This frame guards one propeller of a four-rotor drone and ties the cage together. Datum: the guard circle's centre, at mid-height, x outboard. The aircraft's centre is at x = −149.2; the 178 mm propeller turns about x = −9.2, 12.7 mm below.

- Neighbouring frames: bars 3.6 mm wide, above z = 0, along ±45° lines from the aircraft's centre. Openings 1.5 mm wide, 4.5 mm long and 4.8 mm deep. Catches hook over the inboard end of the first, 51.8 mm from that centre, and over the outboard ends of the others, at 82.2 and 102.7 mm.
- Spokes, from above: forks 2 mm thick and 22 mm across, at radius 105, ±30° and ±90.5°. They stop at z = 4 and hook at −4.2.
- Legs, from below: 1.9 mm tongues at the same places, 2 mm (±30°) or 3 mm (±90.5°) off-centre toward the slot's inboard end, and at x = −113. Flanking prongs, 6.2 mm across, hook at z = 1.4.
- Frame plate: z = 8.5, M3 bolt at x = −104.2.
- Body: round, 57 mm across at this height, about the aircraft's centre. It passes between the four frames.

Landing load 35 N. Outdoors. 6,000 a year.

Six catches have to snap into the neighbours' bars. Each is 1.1 mm thick and 5 mm long and must give 0.45 mm, a strain of 1.5 × 1.1 × 0.45/25 = 3 %. Plain PA6 takes that; a glass-filled grade would be likely to crack.

The rim's section is 3.4 × 3.6 mm with rounded edges, on a 105.5 mm radius. Toward the aircraft's centre it runs out into straight bars. These lie wholly below z = 0 and are 3 mm high, so the neighbours' bars rest on top.

Four sockets, 8 mm high with 2.3 mm slots, take forks from above and tongues from below. Cross walls in the slots lead the prongs in, and their tops at z = 1.4 hold the barbs. A fifth, shorter socket serves the inner leg.

An 8.5 mm boss reaches the frame plate, bored 4.5 mm for a metal sleeve, so the bolt does not squeeze nylon. Windows beside the catches let core pins form the barbs' undersides.

The model, in CadQuery:

```python
"""Lower rim."""

import math
import cadquery as cq

DRAFT = 1
RIB_DRAFT = 0.6
ARM_TOP = 76
ARM_T = 4
ARM_BOTTOM = ARM_TOP - ARM_T
BOLT_U = 45
PLATE_T = 1.5
KEEL = ARM_BOTTOM - PLATE_T
RIM_R, RIM_Z, RIM_W, RIM_H, RIM_EDGE_R = 105.5, 62, 3.6, 3.6, 0.8
CELL_U = RIM_R * math.sqrt(2)
RIM_FULL_ANGLE, LAP_ANGLE, LAP_H = 122, 118, 3
BAR_FROM, CHORD_U, CHORD_L = 38, 33, 28  # the chord is the short bar across the inboard end, and clears the body
SOCKET_R, SOCKET_W, SOCKET_H = 105, 5, 8
SOCKETS = {-90.5: 26, -30: 28, 30: 28, 90.5: 26}  # angle: length
SLOT_L, SLOT_W = 22.4, 2.3
CATCH_X = (52, 82, 102.5)
CATCH_T, CATCH_W, CATCH_BARB, CATCH_HEAD = 1.1, 1.2, 0.45, 1.5
LEDGE_H = 1.8
CATCH_SLOT_W = 1.5
CATCH_WINDOW_L = 1.4
SNAP_PLAY = 0.2
RIM_BOSS_D, RIM_BOSS_H, RIM_LINK_W = 8.5, KEEL - RIM_Z, 3.6  # each rim's seat on the bottom plate, round the arm's bolt
LIMITER_D = 4.5  # the bolt clamps through a metal sleeve of this diameter, not through nylon
BASKET_RIBS = [  # the basket is the five legs on their floor. For each leg: corner of the floor, its socket and the place along the slot, knee (along, high), height of the elbow
    ((2, -39.5), (-90.5, -3), (25, 12), 45), ((39, -19), (-30, -2), (23, 12), 46), ((39, 19), (30, 2), (23, 12), 46),
    ((2, 39.5), (90.5, 3), (25, 12), 45), ((-36.5, 0), None, (48, 15), 44)]
PRONG_SPAN = 6.2
PRONG_PLAY = 0.1
GUIDE_T, GUIDE_TOP, GUIDE_LEAD = 1.8, 1.4, 1.1  # two cross walls lead the prongs in, and the barbs catch on top of them
EYE_U = CHORD_U + 3.2  # the fifth rib's socket under the arm


def polar(radius, degrees):
    return cq.Vector(radius * math.cos(math.radians(degrees)), radius * math.sin(math.radians(degrees)), 0)


def both_sides(half):
    return [*half, *[(-x, y) for x, y in reversed(half)]]


def upright(degrees):
    """The upright workplane through the rim's axis; x points outward at this angle."""
    return cq.Workplane(cq.Plane((0, 0, 0), polar(1, degrees), polar(1, degrees - 90)))


def bar_section(half):
    outline = [(RIM_R + x, y) for x, y in both_sides(half)]
    return cq.Sketch().polygon([*outline, outline[0]])


def tongue_place(socket):
    """Where a tongue of the basket enters the rim; x points out of the cell."""
    angle, x, y = (socket[0], SOCKET_R, socket[1]) if socket else (180, CELL_U - EYE_U, 0)
    return cq.Location((0, 0, 0), (0, 0, 1), angle) * cq.Location((x, y, 0))


def catch_places():
    """The catches on a rim's two straight bars; the barbs of the outer ones face outward, the inner one's inward."""
    return [cq.Location((-CELL_U, 0, 0), (0, 0, 1), side * 45) * cq.Location((x, 0, 0), (0, 0, 1), 180 * (x == CATCH_X[0]))
            for side in (-1, 1) for x in CATCH_X]


def guides():
    """The two cross walls of a slot between which the basket's prongs pass; they flare toward the mouth."""
    near, foot = PRONG_SPAN / 2 + PRONG_PLAY, -SOCKET_H / 2
    far = near + GUIDE_T
    reach = SLOT_W / 2 + 0.3
    return (
        cq.Workplane("YZ", origin=(-reach, 0, 0))
        .polyline([(near + GUIDE_LEAD, foot), (far - 0.06, foot), (far, 0), (far - 0.02, GUIDE_TOP), (near + 0.02, GUIDE_TOP), (near, 0)])
        .close()
        .extrude(2 * reach)
        .mirror("XZ", union=True)
    )


def socket_block(radius, angle, width, length, taper):
    """A block across the rim, widest (or narrowest) at the middle plane."""
    return (
        cq.Workplane(cq.Plane(polar(radius, angle), polar(1, angle), (0, 0, 1)))
        .rect(width, length)
        .extrude(SOCKET_H / 2, taper=taper)
        .mirror("XY", union=True)
    )


def guard_rim(side):
    """Origin at the cell's centre. The straight bars lie above (1) or below (-1) the middle plane, and lap the neighbours'."""
    corners = [polar(RIM_R, 135), polar(BAR_FROM, 45) - cq.Vector(CELL_U, 0, 0), cq.Vector(CHORD_U - CELL_U, CHORD_L / 2, 0)]
    eye_l, boss = PRONG_SPAN + 2 * (PRONG_PLAY + GUIDE_LEAD), BOLT_U - CELL_U

    section = (
        bar_section([(RIM_W / 2 - 0.2, -RIM_H / 2), (RIM_W / 2 - 0.1, 0), (RIM_W / 2 - 0.2, RIM_H / 2)])
        .vertices("<Y or >Y")
        .fillet(RIM_EDGE_R)
    )
    rim = upright(-RIM_FULL_ANGLE).placeSketch(section).revolve(2 * RIM_FULL_ANGLE, (0, 0, 0), (0, 1, 0))

    bars = cq.Wire.makePolygon([*corners, *[cq.Vector(c.x, -c.y, 0) for c in reversed(corners)]]).fillet(5)
    lap = cq.Wire.assembleEdges([
        cq.Edge.makeThreePointArc(polar(RIM_R, LAP_ANGLE), polar(RIM_R, (LAP_ANGLE + 135) / 2), polar(RIM_R, 135)),
        *bars.Edges(),
        cq.Edge.makeThreePointArc(polar(RIM_R, 225), polar(RIM_R, 225 + (135 - LAP_ANGLE) / 2), polar(RIM_R, 360 - LAP_ANGLE)),
    ])
    section = (
        bar_section([(RIM_W / 2, 0), (RIM_W / 2 - 0.05, side * LAP_H)][::side])
        .vertices(">Y" if side > 0 else "<Y")
        .fillet(RIM_EDGE_R / 2)
    )
    rim = rim.union(upright(LAP_ANGLE).placeSketch(section).sweep(lap, transition="transformed"))

    for angle, length in SOCKETS.items():
        rim = rim.union(socket_block(SOCKET_R, angle, SOCKET_W, length, DRAFT))
    rim = rim.union(socket_block(CELL_U - EYE_U, 180, SOCKET_W, eye_l + SOCKET_W - SLOT_W, DRAFT))
    for angle in SOCKETS:
        rim = rim.cut(socket_block(SOCKET_R, angle, SLOT_W, SLOT_L, -DRAFT))
    rim = rim.cut(socket_block(CELL_U - EYE_U, 180, SLOT_W, eye_l, -DRAFT))
    for rib in BASKET_RIBS:
        rim = rim.union(cq.Workplane(obj=guides().val().moved(tongue_place(rib[1]))))

    # the boss bears on the bottom plate, and the arm's bolt holds it there
    at_boss = cq.Workplane("XY", origin=(boss, 0, 0))
    rim = rim.union(at_boss.circle(RIM_BOSS_D / 2).extrude(RIM_BOSS_H, taper=RIB_DRAFT))
    link_l = BOLT_U - EYE_U - SOCKET_W / 2 + 0.5
    rim = rim.union(
        cq.Workplane("XY", origin=(boss - link_l / 2, 0, 0)).rect(link_l, RIM_LINK_W).extrude(SOCKET_H / 2, taper=DRAFT)
    )
    return rim.cut(cq.Workplane("XY", origin=(boss, 0, 0)).circle(LIMITER_D / 2).extrude(2 * RIM_BOSS_H))


under = LAP_H + LEDGE_H + SNAP_PLAY
catch = (
    cq.Workplane("XZ", origin=(0, CATCH_W / 2, 0))
    .polyline([(-CATCH_T - 0.1, 0), (0, 0), (0, under), (CATCH_BARB + SNAP_PLAY, under), (CATCH_BARB + SNAP_PLAY, under + 0.2),
               (-0.2, under + CATCH_HEAD), (-CATCH_T, under + CATCH_HEAD)])
    .close()
    .extrude(CATCH_W)
)
window = cq.Workplane("XY", origin=(0, 0, -LAP_H)).box(CATCH_WINDOW_L, CATCH_SLOT_W, LAP_H, centered=(False, True, False))

rim = guard_rim(-1)
for place in catch_places():
    rim = rim.union(cq.Workplane(obj=catch.val().moved(place)))
for place in catch_places():
    rim = rim.cut(cq.Workplane(obj=window.val().moved(place)))  # frees the barb

result = rim
```
